A steered drive wheel turns under a flat steel turntable, and seven cables cross the gap between them. This part keeps the cables off the tyre. Datum: steering axis and the turntable's underside; x along the wheel's axle.
- Tyre: 200 mm diameter, 60 wide, centred on the axis; its top is 30 mm below the turntable.
- Wheel bracket: its near face is at x = 42. A notch in the middle of its top, 64 mm wide and 36 mm deep, lets through the cables of the motor behind it.
- Cables: up to 10 mm thick. They come from motors on both sides in x and leave upward through a 44 mm hole on the axis.
- Six M8 screw heads, 8 mm high, stand under the turntable on a 68 mm circle.
- The turntable can take M5 threads.
- Load: the cables' weight and their drag as the wheel steers 90° each way. Dry, dusty hall.

Only 30 mm separates turntable and tyre, so the trough is thin: 1.5 mm galvanised sheet, laser cut and bent, with no coating to follow.

- It hangs 23.5 mm deep. That leaves 22 mm inside, enough for a 10 mm cable under the 8 mm screw heads, and 6.5 mm between trough and tyre.
- It is 70 mm long in x: 5 mm past the tyre on each side, and 7 mm short of the bracket.
- Both ends in x are open, since the cables arrive from both motors. They rub there on the floor's cut edges, which can wear through a cable's sheath if they stay square: the floor's upper edge is rounded to 0.5 mm at both ends. This is done on the flat blank, before bending, so the rounding runs on up the walls and along the flanges.
- Walls 100 mm apart outside clear the 68 mm screw circle. Their flanges turn outward, where the two M5 screws, 126 mm apart, stay out of the cables' way.

The part in CadQuery (millimetres):

```python
"""Cable trough. Hangs under the turntable, whose underside is z = 0, open toward both motors."""

import cadquery as cq

TROUGH, TROUGH_T, TROUGH_FLANGE, TROUGH_PITCH = (70, 100, 23.5), 1.5, 22, 126  # keeps the cables off the tyre
TROUGH_EDGE_R = 0.5  # on the cut edges that the cables rub on
SIDES = (-1, 1)
CLEAR = {3: 3.4, 4: 4.5, 5: 5.5, 6: 6.6, 8: 9, 10: 11, 12: 13.5}

TROUGH_SCREWS = [(0, s * TROUGH_PITCH / 2) for s in SIDES]

(length, width, drop), t = TROUGH, TROUGH_T
trough = (
    cq.Workplane("YZ")
    .moveTo(0, -drop)
    .lineTo(width / 2 - 2 * t, -drop)
    .tangentArcPoint((width / 2, -drop + 2 * t), relative=False)
    .lineTo(width / 2, -2 * t)
    .tangentArcPoint((width / 2 + t, -t), relative=False)
    .lineTo(width / 2 + TROUGH_FLANGE, -t)
    .lineTo(width / 2 + TROUGH_FLANGE, 0)
    .lineTo(width / 2 + t, 0)
    .tangentArcPoint((width / 2 - t, -2 * t), relative=False)
    .lineTo(width / 2 - t, -drop + 2 * t)
    .tangentArcPoint((width / 2 - 2 * t, -drop + t), relative=False)
    .lineTo(0, -drop + t)
    .close()
    .extrude(length / 2, both=True)
    .mirror("XZ", union=True)
)
trough = trough.edges("|Y").edges(">>Z[1]").fillet(TROUGH_EDGE_R)  # the floor's upper edge at both ends; it runs on over walls and flanges
trough = trough.copyWorkplane(cq.Workplane("XY")).pushPoints(TROUGH_SCREWS).hole(CLEAR[5])

result = trough
```
